A cupboard shelf in a dresser rests, unfixed, on one support at each end, and this is that support. It runs front to back between two posts whose facing sides are 395 mm apart. Measured from the face of the cupboard's side panel, the shelf's end is 0.5 mm away and the posts' cupboard-side faces are 27 mm away; the support should not show past them. The panel swells and must stay free to slide. The shelf carries 200 N, which may all stand at one end, in a heated room. 160 are needed a year.

The load is small, so a plain oak stick will do. At 22 x 30 mm, with 200 N spread over 395 mm, the moment is 200 x 395 / 8 = 9,900 N·mm and the stress 3 MPa. The 22 mm width, set 0.5 mm off the panel, leaves the panel free and ends 4.5 mm inside the posts' faces. The shelf bears on the whole width.

Each end takes one 8 mm dowel in a central hole 16 mm deep. The dowel sees about 100 N, or 2 MPa in shear, so a tenon would add work for nothing. The piece is sawn to length and drilled in a jig. It is symmetrical, so it fits either side of a cupboard and either way round.

The model, in CadQuery:

```python
"""Bearer."""

import cadquery as cq

FRAME = 22
DOWEL = (8, 30)  # diameter and length
POST = 60
FRONT = -515
SPAN = -FRONT - 2 * POST  # between front and rear posts
BEARER_H = 30

result = (
    cq.Workplane("XY")
    .box(SPAN, FRAME, BEARER_H)
    .faces("<X or >X")
    .each(
        lambda face: cq.Solid.makeCylinder(
            DOWEL[0] / 2, DOWEL[1] / 2 + 1, face.Center(), -face.normalAt()
        ),
        combine="cut",
    )
)
```
